- Fixed front part of a robot vacuum's round top, ahead of the bin lid. It also closes the lid's pivots from above. 100,000 a year.
- Datum: body axis, x rearward, z up from the floor. The deck below is 2 mm thick, top at z 70, reachable from underneath.
- Outline: radius 130, top at z 78. The lid starts at x −61.7. A pushed bumper slides under the rim to x −126.8, below z 75.3.
- Lid arms: 18 mm wide at y ±72, with 3.6 mm side pins on the axis x −70, z 72.5. The deck carries the lower half-bearings.
- At 95° the arms must stop on the panel. Their upper faces then lie 1.8 mm above the axis, rising 5° rearward. Allow a 5 N push, 200 mm up the lid.
- Button insert: 40 × 15 mm, round-ended, centred at x −90, flange top at z 76. Its 1 mm board lies on the deck, with holes at y ±13.

The open lid sets the hardest load. It bears on the panel 7 mm behind the pivots, so 5 N at 200 mm becomes 5 × 200 / (2 × 7) = 71 N at each arm.

- Two small pads take each arm, close to screw posts 15.5 mm either side of its centre. Between the posts the 2 mm plate is thickened to 2.9 mm.
- Blocks 2 mm thick carry the upper halves of the 3.85 mm pivot bores.
- The posts stand on the deck and take screws from below, so the top shows none. Two more, at y ±13, clamp the button board.
- A ring rib at radius 124 reaches the deck and supports the rim. The pushed bumper stops 2.8 mm short of it.
- The button opening has 0.25 mm of clearance all round, and the insert's flange is trapped beneath.

It is moulded in ABS with the show face in the cavity. All posts and half-bores draw straight off the core.

The model, in build123d:

```python
"""Front panel."""

import math
from build123d import *

WALL = 2
DRAFT = 0.6
SIDES = (-1, 1)  # left, right
HEIGHT = 78
DECK_Z = 70
TOP_R = 130
TOP_Z = HEIGHT - WALL
JOINT_X, JOINT_GAP = -62, 0.6
PILL_X = -90
PILL_L = 40
PILL_W = 15
SMALL = (2.2, 1.75, 2.5, 5)
HINGE_X, HINGE_Y, HINGE_Z, HINGE_D, HINGE_W, LID_OPEN = -70, 72, 72.5, 3.6, 18, 95
PANEL_SCREWS, KEY_SCREWS = [(HINGE_X + 4.5, s * HINGE_Y + k * 15.5) for s in SIDES for k in SIDES], [(PILL_X, s * 13) for s in SIDES]
SMALL_BOARD_T = 1


def tan(degrees):
    return math.tan(math.radians(degrees))


def disc(d, *centres):
    with BuildSketch() as s:
        with Locations(*(centres or [(0, 0)])):
            Circle(d / 2)
    return s.sketch


def rect(x0, x1, y0, y1, r=0):
    with BuildSketch() as s:
        with Locations(((x0 + x1) / 2, (y0 + y1) / 2)):
            Rectangle(abs(x1 - x0), abs(y1 - y0))
        if r:
            fillet(s.vertices(), r)
    return s.sketch


def tiles(length, width, *centres, r=0):
    with BuildSketch() as s:
        with Locations(*(centres or [(0, 0)])):
            add(rect(-length / 2, length / 2, -width / 2, width / 2, r))
    return s.sketch


def slot(a, b, width):
    with BuildSketch() as s:
        SlotCenterPoint(((a[0] + b[0]) / 2, (a[1] + b[1]) / 2), b, width)
    return s.sketch


def shape(points, r=0):
    area = sum(a[0] * b[1] - a[1] * b[0] for a, b in zip(points, [*points[1:], points[0]]))
    with BuildSketch() as s:
        Polygon(*(points if area > 0 else points[::-1]), align=None)
        if r:
            fillet(s.vertices(), r)
    return s.sketch


def both(outline):
    """An outline of the right side, and its mirror image on the left."""
    with BuildSketch() as s:
        add(outline)
        mirror(about=Plane.XZ)
    return s.sketch


def prism(outline, z0, z1, lean=DRAFT, on=Plane.XY):
    """The outline at z0, drawn to z1; its walls lean in by the draft."""
    with BuildPart() as p:
        extrude(Pos(0, 0, z0) * outline, amount=abs(z1 - z0), dir=(0, 0, z1 - z0))
        if lean:
            neutral = Plane((0, 0, z0), z_dir=(0, 0, z1 - z0))
            add([s.draft([f for f in s.faces() if abs(f.normal_at().Z) < 0.5], neutral, lean) for s in p.solids()], mode=Mode.REPLACE)
    return p.part if on is Plane.XY else on.location * p.part


def pad(outline, z0, z1, lean=DRAFT, on=Plane.XY):
    add(prism(outline, z0, z1, lean, on))


def pocket(outline, z0, z1, lean=DRAFT, on=Plane.XY):
    add(prism(outline, z0, z1, lean, on), mode=Mode.SUBTRACT)


def posts(d, centres, root, tip):
    pad(disc(d, *centres), tip, root, -DRAFT)


def holes(d, centres, z0, z1, lean=0):
    pocket(disc(d, *centres), z0, z1, lean)


def pilots(screw, centres, mouth, floor):
    holes(screw[1], centres, mouth, floor, DRAFT)
    holes(screw[0] + 0.1, centres, mouth, mouth + math.copysign(0.4, floor - mouth), 40)


ACROSS = Plane((0, 0, 0), x_dir=(1, 0, 0), z_dir=(0, -1, 0))  # sketch in (x, z), drawn toward -y


def hinge_blocks():
    return both(tiles(8, WALL, *[(HINGE_X, HINGE_Y + s * (HINGE_W / 2 + 1.3)) for s in SIDES]))


def hinge_bores():
    return [prism(disc(HINGE_D + 0.25, (HINGE_X, HINGE_Z)), s * HINGE_Y - HINGE_W / 2 - 3, s * HINGE_Y + HINGE_W / 2 + 3, 0, ACROSS) for s in SIDES]


def top_plate(x0, x1):
    with BuildPart() as p:
        pad(disc(2 * TOP_R), TOP_Z, HEIGHT, 0)
        fillet(p.edges().group_by(Axis.Z)[-1], 0.9)
        add(prism(rect(x0, x1, -140, 140), TOP_Z - 1, HEIGHT + 1, 0), mode=Mode.INTERSECT)
    return p.part


def pill(out):
    return slot((PILL_X - (PILL_L - PILL_W) / 2, 0), (PILL_X + (PILL_L - PILL_W) / 2, 0), PILL_W + 2 * out)


edge = JOINT_X - JOINT_GAP / 2
stop_z = HINGE_Z + HINGE_D / 2 / math.cos(math.radians(LID_OPEN - 90)) + 7 * tan(LID_OPEN - 90)
with BuildPart() as p:
    add(top_plate(-140, edge))
    pocket(shape([(edge - 0.4, HEIGHT + 0.1), (edge + 0.1, HEIGHT + 0.1), (edge + 0.1, HEIGHT - 0.4)]), -130, 130, 0, ACROSS)
    pocket(pill(0.25), TOP_Z, HEIGHT, 0)
    pad((disc(2 * 124) - disc(2 * 122.7)) & rect(-140, -70, -140, 140), TOP_Z, DECK_Z)
    pad(both(rect(-112, -65, 39.4, 40.6)), TOP_Z, DECK_Z + 2)
    posts(SMALL[3], PANEL_SCREWS, TOP_Z, DECK_Z)
    posts(SMALL[3], KEY_SCREWS, TOP_Z, DECK_Z + SMALL_BOARD_T)
    pad(hinge_blocks(), TOP_Z, HINGE_Z)
    pad(both(tiles(30, 1.3, *[(edge - 15.3, HINGE_Y + s * (HINGE_W / 2 + 1.3)) for s in SIDES])), TOP_Z, HINGE_Z)
    add(hinge_bores(), mode=Mode.SUBTRACT)
    # the open lid bears on two pads next to the screws; the panel is thicker between them
    beam = lambda half: both(tiles(1.6, 2 * half, (HINGE_X + 6.3, HINGE_Y)))
    pad(both(tiles(14, HINGE_W + 2, (HINGE_X + 0.1, HINGE_Y))), TOP_Z, stop_z + 0.2, 0)
    pad(beam(HINGE_W / 2 + 1) - beam(HINGE_W / 2 - 3.5), TOP_Z, stop_z, 0)
    pad(beam(14.5) - beam(HINGE_W / 2 + 0.4), TOP_Z, DECK_Z)
    pilots(SMALL, PANEL_SCREWS, DECK_Z, TOP_Z + 0.6)
    pilots(SMALL, KEY_SCREWS, DECK_Z + SMALL_BOARD_T, TOP_Z + 0.6)

result = p.part
```
